This is the middle body of a 400 W servo motor, 20,000 a year. Datum: its front face and axis; it ends 75.5 mm behind.
- Steel stator core: 53.1 +0.06/-0.02 mm outside, 56 long, front end at 7 mm. Hold it against 3.82 N·m and carry off its heat, up to 106 °C.
- End spigots, each 3 mm long with a 1 mm O-ring: 51.97 front, 52.97 rear.
- Stay within 60 x 60 mm. M5 screw heads (8.5 mm) pass along (±24.75, ±24.75).
- Four M3 tie bolts run through at (-16, 25.75) and its quarter turns.
- At the rear end: a rubber lead seal on -x, 13.5 wide and 6.5 deep before squeezing; a 2.5 mm dowel at (27.4, 11), 3.5 deep; an M3 earth screw with 6 mm washer on bare metal, radius 29.8, 240°, 5.3 deep, its lug reaching 7.5 mm inward; screw tips 0.5 mm proud at (16, 25.75), (-25.75, 16), (25.75, -16) and, over the earth screw, (-16, -25.75).
- Epoxy is cast in the frame once the leads and the earth screw are in. It also fills the earth screw's pocket, where it is moulded to the shape of the O-ring's step and, farther out, stays 1 mm below the rear face to clear the screw tip.

The section is the same along the whole length, so it is extruded in 6063-T6, which also conducts heat well. Corner channels of 4.5 mm radius clear the screw heads by 0.25 mm. The 3.4 mm tie-bolt holes run full length.

The main bore is 53 H6. The core is then 0.061 to 0.160 mm tight, and the frame is heated to 200 °C to pass over it. At 106 °C aluminium outgrows steel by 0.055 mm, so some grip remains. The front bore is 52 mm, which leaves a 0.5 mm shoulder to stop the core at 7 mm. The wall is 3.5 mm at the flats.

Steps 0.8 mm deep at both mouths squeeze the O-rings. The lead notch and the earth pocket break the rear step over 13 and 6.4 mm; there the lead seal and the cast epoxy carry it on. All other features open to the rear face and are milled from there: a 13 x 6 mm notch that squeezes the lead seal, the earth pocket with its M3 hole, the dowel hole and three dimples for screw tips. The fourth tip has its room in the earth pocket, above the epoxy.

CAD program (OpenSCAD, mm):

```openscad
// Frame. Its front face is z = 0, and z points to the rear.
//
// A name that ends in _AT is a depth behind the motor's mounting face, which lies 11.5 mm in front of the frame.

$fn = 96;
eps = 0.01;

SIDE = 60;
HALF = SIDE / 2;
FRAME_AT = 11.5;
BRACKET_AT = 87;
FRAME_L = BRACKET_AT - FRAME_AT;
BOLT_CIRCLE = 70;
BOLT_XY = BOLT_CIRCLE / 2 / sqrt(2);
CHANNEL_R = 4.5;  // corner channels, which clear an M5 socket head
LIP_R = 2;
SEAM = 0.3;  // chamfers of the O-ring steps
PORT = [16, 25.75];  // a screw's way through the ribs beside the channels
FRONT_BORE = 52;
STATOR_D = 53;
GLAND_DEPTH = 0.8;
GLAND_L = 1.3;
M3_CLEAR = 3.4;
TIP_ROOM_D = 4;
TIP_ROOM_DEPTH = 1;
DOWEL_D = 2.5;
DOWEL_TIGHT = 0.02;
DOWEL_DRILL_DEPTH = 4.5;
FRAME_DOWEL = [27.4, 11];
STACK_AT = 18.5;
// the earth screw's pocket in a rib of the frame
EARTH_R = 29.8;
EARTH_ANGLE = 240;
EARTH_AT = 81.7;
EARTH_POCKET_W = 6.4;
EARTH_DRILL_DEPTH = 7;
POWER_NOTCH_W = 13;
POWER_NOTCH_L = 6;
LUG_L = 7.5;

function polar(r, angle) = [r * cos(angle), r * sin(angle)];

// A point and its three copies at quarter turns.
function pinwheel(x, y) = [[x, y], [-y, x], [-x, -y], [y, -x]];

COVER_SCREWS = pinwheel(PORT[0], PORT[1]);
TIE_BOLTS = pinwheel(-PORT[0], PORT[1]);
EARTH = polar(EARTH_R, EARTH_ANGLE);
TIP_ROOMS = [for (xy = COVER_SCREWS) if (norm(xy - EARTH) > EARTH_POCKET_W) xy];  // the fourth lies in the earth screw's pocket

// The housing's section: a square with a channel along each corner.
module body_section() {
    wall = BOLT_XY - CHANNEL_R;
    offset(r = -CHANNEL_R) offset(delta = CHANNEL_R)
        offset(r = LIP_R) offset(delta = -LIP_R)
            union() {
                square([SIDE, 2 * wall], center = true);
                square([2 * wall, SIDE], center = true);
            }
}

module circles(places, d) {
    for (xy = places) translate(xy) circle(d = d);
}

// Cuts its 2D children down from z.
module sink(z, depth) {
    translate([0, 0, z - depth]) linear_extrude(depth + eps) children();
}

// The step at a bore's mouth that holds an O-ring, from the face inward.
function gland(bore, z, inward) =
    let (r = bore / 2) [
        [r + GLAND_DEPTH + SEAM, z],
        [r + GLAND_DEPTH, z + inward * SEAM],
        [r + GLAND_DEPTH, z + inward * GLAND_L],
        [r + SEAM, z + inward * GLAND_L],
        [r, z + inward * (GLAND_L + SEAM)]
    ];

FRAME_REAR_GLAND = gland(STATOR_D, FRAME_L, -1);
FRAME_FRONT_GLAND = gland(FRONT_BORE, 0, 1);
FRAME_SHOULDER = [[STATOR_D / 2, STACK_AT - FRAME_AT], [FRONT_BORE / 2, STACK_AT - FRAME_AT]];

module bore() {
    rotate_extrude($fn = 192)
        polygon(concat(
            [[0, FRAME_L + eps], [FRAME_REAR_GLAND[0][0], FRAME_L + eps]],
            FRAME_REAR_GLAND,
            FRAME_SHOULDER,
            [for (i = [len(FRAME_FRONT_GLAND) - 1 : -1 : 0]) FRAME_FRONT_GLAND[i]],
            [[FRAME_FRONT_GLAND[0][0], -eps], [0, -eps]]
        ));
}

// From the bore out to the earth screw
module earth_pocket() {
    hull() circles([polar(EARTH_R - LUG_L, EARTH_ANGLE), EARTH], EARTH_POCKET_W);
}

module frame() {
    difference() {
        linear_extrude(FRAME_L)
            difference() {
                body_section();
                circles(TIE_BOLTS, M3_CLEAR);
            }
        bore();
        sink(FRAME_L, POWER_NOTCH_L)
            translate([-HALF, 0]) square([HALF / 2, POWER_NOTCH_W], center = true);
        sink(FRAME_L, BRACKET_AT - EARTH_AT) earth_pocket();
        sink(EARTH_AT - FRAME_AT, EARTH_DRILL_DEPTH) circles([EARTH], 3);  // M3
        sink(FRAME_L, TIP_ROOM_DEPTH) circles(TIP_ROOMS, TIP_ROOM_D);
        sink(FRAME_L, DOWEL_DRILL_DEPTH) circles([FRAME_DOWEL], DOWEL_D - DOWEL_TIGHT);
    }
}

frame();
```
